We need the frame that carries both cutting motors up and down through the hull's floor; 60,000 a year. Wet below.

Datum: lead-screw axis, top face of the motor plate. u runs through both motors, v across.
- **Motors:** 52 x 58 high, at u ±90.1.
- **Plate:** holes at u ±20 and ±62, v ±23. A 2 mm rubber lip lies on it, open within 28 of the motors' centre line. A ridge on the plate, 0.5 high and 31 to 32.6 from that line, presses into the lip. At the datum axis the plate has a recess, 8 wide and 1 deep, that clears this part's gate.
- **Floor opening:** 256 x 76, round ends. At the lowest position its rim stands up to 88, and two screw bosses at (0, ±57), 7.4 wide, up to 91.
- **Guide rods:** 10 mm, at v ±80, in 20.4 wells; bushes 12 outside, with 18 x 1 flanges. At the lowest position the stops are at 43 and 168; travel is 60.
- **Nut plate:** 26 x 106, underside at 97, holes at v ±46. At full lift the screw's end is at 18.
- **Ring magnet:** 8 x 2, facing up at (48, −42), height 97.
- **Lift motor:** 28 mm, upright at (−43.4, 53.6), fixed to the hull. At the lowest position it reaches from 168 down to 91.

The lift pushes 200 N, which may all meet one disc.

The worst case is 200 N at one disc, 90 mm off the screw. The guides must take 18 N m without jamming. With bush centres 54 mm apart, the four bushes see about 167 N each, and friction locks the slide only above a coefficient of about 0.3. The guides are therefore 63 mm long; with both flanges they just use the travel between the stops.

The body is a deep bucket, 252 x 72 mm at its top with 3 mm walls, 2 mm clear of the floor opening. Splayed braces tie the guides to it. Ribs stiffen its floor, and the middle one stays low to clear the screw's end. The ribs run to v ±33, and so end inside the side walls over their full height. At ±32 the two tall ones would stand up to 0.14 mm off the walls over their top 5 mm, a slit too thin for any mould steel.

Eight posts reach 2 mm below the floor and stand on the metal plate, so the screws clamp hard while the rubber lip keeps its set squeeze.

Moulded PP-GF30 is stiff, cheap and indifferent to water. The bush seats are cored from both ends and meet at a waist, so they need no machining.

The model, in FreeCAD:

```python
"""Carrier. Both cutting motors stand up through its floor; its long guides slide on the rods, and splayed braces keep it from rocking on them. The motor plate's top face lies at z = 56."""

import math
import FreeCAD as App
import Part
from FreeCAD import Vector

WALL = 3
PILOT = {2.2: 1.7, 2.9: 2.3, 3.5: 2.75, 4.2: 3.3}  # cored holes for thread-forming screws
BUSH_SEAT = 11.98
DISC_DX = 77.5
DISC_DY = 46
DISC_U = math.hypot(DISC_DX, DISC_DY)
CUTTER_FACE = 56
PLATE_SCREWS = [(u, v) for u in (-62, -20, 20, 62) for v in (-23, 23)]
CARRIER_R = 36
CARRIER_Z = CUTTER_FACE + 2
CARRIER_TOP = 153
ROD_V = 80
GUIDE_FROM = 100
GUIDE_TO = 163
GUIDE_WAIST = (GUIDE_FROM + GUIDE_TO) / 2
YOKE_SCREW_V = 46
HOME_MAGNET, HOME_MAGNET_T = (48, -42), 2


def lean(degrees):
    return math.tan(math.radians(degrees))


def pairs(points):
    """The points on the left side and their twins on the right; a half outline becomes a whole one."""
    return [*points, *[(-p[0], *p[1:]) for p in points[::-1]]]


def oblong(w, l, r=0, x=0, y=0):
    return [(x + a * w / 2, y + b * l / 2, r) for a, b in ((1, -1), (1, 1), (-1, 1), (-1, -1))]


def outline(corners, z, grow=0):
    """A closed outline at height z through corners (x, y, radius), counter-clockwise, moved outward by grow."""
    points, turns = [Vector(c[0], c[1], z) for c in corners], []
    for k, corner in enumerate(points):
        a = (corner - points[k - 1]).normalize()
        b = (points[(k + 1) % len(points)] - corner).normalize()
        p = corner + Vector(a.y + b.y, -a.x - b.x, 0) * (grow / (1 + a.dot(b)))
        r = corners[k][2] if len(corners[k]) > 2 else 0
        if r:
            r, half = max(r + math.copysign(1, a.cross(b).z) * grow, 0.2), math.acos(a.dot(b)) / 2
            turns.append((p - a * (r * math.tan(half)), p + (b - a).normalize() * (r / math.cos(half) - r), p + b * (r * math.tan(half))))
        else:
            turns.append((p,))
    edges = []
    for turn, following in zip(turns, turns[1:] + turns[:1]):
        if len(turn) > 1:
            edges.append(Part.Arc(*turn).toShape())
        if (turn[-1] - following[0]).Length > 1e-5:
            edges.append(Part.LineSegment(turn[-1], following[0]).toShape())
    return Part.Wire(edges)


def prism(corners, z0, z1, draft=0, grow=0):
    """The outline at z0, carried to z1; it narrows on the way by the draft."""
    if not draft:
        return Part.Face(outline(corners, z0, grow)).extrude(Vector(0, 0, z1 - z0))
    return Part.makeLoft([outline(corners, z0, grow), outline(corners, z1, grow - abs(z1 - z0) * lean(draft))], True, True)


def peg(at, d, z0, z1, draft=0):
    """A round of diameter d at z0, carried to z1; it narrows on the way by the draft."""
    base, way, h = Vector(at[0], at[1], z0), Vector(0, 0, math.copysign(1, z1 - z0)), abs(z1 - z0)
    if draft:
        return Part.makeCone(d / 2, d / 2 - h * lean(draft), h, base, way)
    return Part.makeCylinder(d / 2, h, base, way)


def pilot(at, screw, z0, z1):
    """The cored hole for a thread-forming screw that enters at z0, with its lead-in."""
    return peg(at, PILOT[screw], z0, z1, 0.55).fuse(peg(at, PILOT[screw] + 0.8, z0, z0 + math.copysign(0.8, z1 - z0), 30))


def rib(a, b, t, z0, z1, draft=0.6):
    """A rib from a to b, t thick at its root z0."""
    run, up, h = Vector(b[0] - a[0], b[1] - a[1], 0), Vector(0, 0, z1 - z0), abs(z1 - z0)
    taper = h * lean(draft)
    wedge = Part.makeWedge(0, 0, -t / 2, taper - t / 2, taper, run.Length, h, t / 2, t / 2 - taper, run.Length - taper)
    wedge.Placement = App.Placement(Vector(a[0], a[1], z0), App.Rotation(run, up, run.cross(up), "XYZ"))
    return wedge


def strap(a, b, w):
    """The corners of a strap from a to b, w wide and round at b."""
    way = Vector(b[0] - a[0], b[1] - a[1], 0).normalize() * (w / 2)
    return [(a[0] + way.y, a[1] - way.x), (b[0] + way.x + way.y, b[1] + way.y - way.x, w / 2), (b[0] + way.x - way.y, b[1] + way.y + way.x, w / 2), (a[0] - way.y, a[1] + way.x)]


def turned(*profile):
    """A half section (r, z) turned about z."""
    points = [Vector(r, 0, z) for r, z in profile]
    return Part.Face(Part.makePolygon(points + points[:1])).revolve(Vector(0, 0, 0), Vector(0, 0, 1), 360)


def track(r):
    """The racetrack round both cutting motors."""
    return oblong(2 * (DISC_U + r), 2 * r, r)


DISCS = [(-DISC_U, 0), (DISC_U, 0)]
RODS = [(0, -ROD_V), (0, ROD_V)]


def bush_bore(z0, waist, z1):
    """The seats of two flanged bushes, each cored from its own end; the end stops bear on the flanges and keep them home."""
    r = BUSH_SEAT / 2
    return turned((0, z0), (r + 0.5, z0), (r, z0 + 0.5), (r, z0 + 9.4), (r - 0.3, waist), (r, z1 - 9.4), (r, z1 - 0.5), (r + 0.5, z1), (0, z1))


def bucket(depth):
    return prism(track(CARRIER_R), CARRIER_TOP + bool(depth), CARRIER_Z + depth, 1, -depth)


under, yoke = CARRIER_TOP - WALL, [(0, -YOKE_SCREW_V), (0, YOKE_SCREW_V)]
waist = bush_bore(GUIDE_FROM, GUIDE_WAIST, GUIDE_TO)
braces = [((a * 36, b * (CARRIER_R - 1.3)), (a * 5.4, b * (ROD_V - 4))) for a in (-1, 1) for b in (-1, 1)]

body = bucket(0).multiFuse([prism(strap((HOME_MAGNET[0], -30), HOME_MAGNET, 12), CARRIER_TOP, under), peg(HOME_MAGNET, 12, under, under - 2, 1), peg(HOME_MAGNET, 5.6, under - 2, under - 5, 1)]).removeSplitter()
for u, v in RODS:
    guide = [prism(strap((0, math.copysign(30, v)), (u, v), 24), CARRIER_TOP, under), peg((u, v), 17.6, CARRIER_TOP, GUIDE_TO, 1), peg((u, v), 18, under, GUIDE_FROM, 0.55)]
    body = body.multiFuse(guide).removeSplitter()
    body = body.multiFuse([rib((x, math.copysign(30, v)), (x * 0.7, v), 2.4, under + 1, under - 5.5) for x in (-10.4, 10.4)]).removeSplitter()
    web = prism([(x, math.copysign(y, v)) for x, y in pairs([(38.4, 30), (38.4, CARRIER_R - 0.5), (11, ROD_V - 7.2)])], CARRIER_TOP, under)
    body = body.fuse(web).removeSplitter()
body = body.multiFuse([*[peg(at, 7.4, under, under - 8, 1) for at in yoke], *[rib(a, b, 3.2, under, under - 5.5) for a, b in braces]]).removeSplitter()
body = body.cut(bucket(WALL)).removeSplitter()
body = body.multiFuse([rib((x, -33), (x, 33), 2.2, CARRIER_Z + 2, CARRIER_Z + high) for x, high in ((-42, 30), (0, 12), (42, 30))] + [rib(a, b, 3.4, CARRIER_TOP, GUIDE_TO - 1) for a, b in braces]).removeSplitter()
body = body.multiFuse([peg(at, 7.6, CARRIER_Z + 1, z, 1) for at in PLATE_SCREWS for z in (CUTTER_FACE, CUTTER_FACE + 12)]).removeSplitter()
body = body.fuse(peg((0, 0), 5, CARRIER_Z, CUTTER_FACE, 1)).removeSplitter()  # it takes the gate
body = body.cut([*[waist.translated(Vector(u, v, 0)) for u, v in RODS], *[pilot(at, 3.5, CARRIER_TOP, under - 9) for at in yoke],
                 peg(HOME_MAGNET, 8.3, CARRIER_TOP, CARRIER_TOP - HOME_MAGNET_T, 1), pilot(HOME_MAGNET, 2.2, CARRIER_TOP - HOME_MAGNET_T, under - 5),
                 *[peg(at, 53.5, CARRIER_Z, CARRIER_Z + WALL) for at in DISCS], *[pilot(at, 3.5, CUTTER_FACE, CUTTER_FACE + 10) for at in PLATE_SCREWS]])

result = body.removeSplitter()
Part.show(result)
```
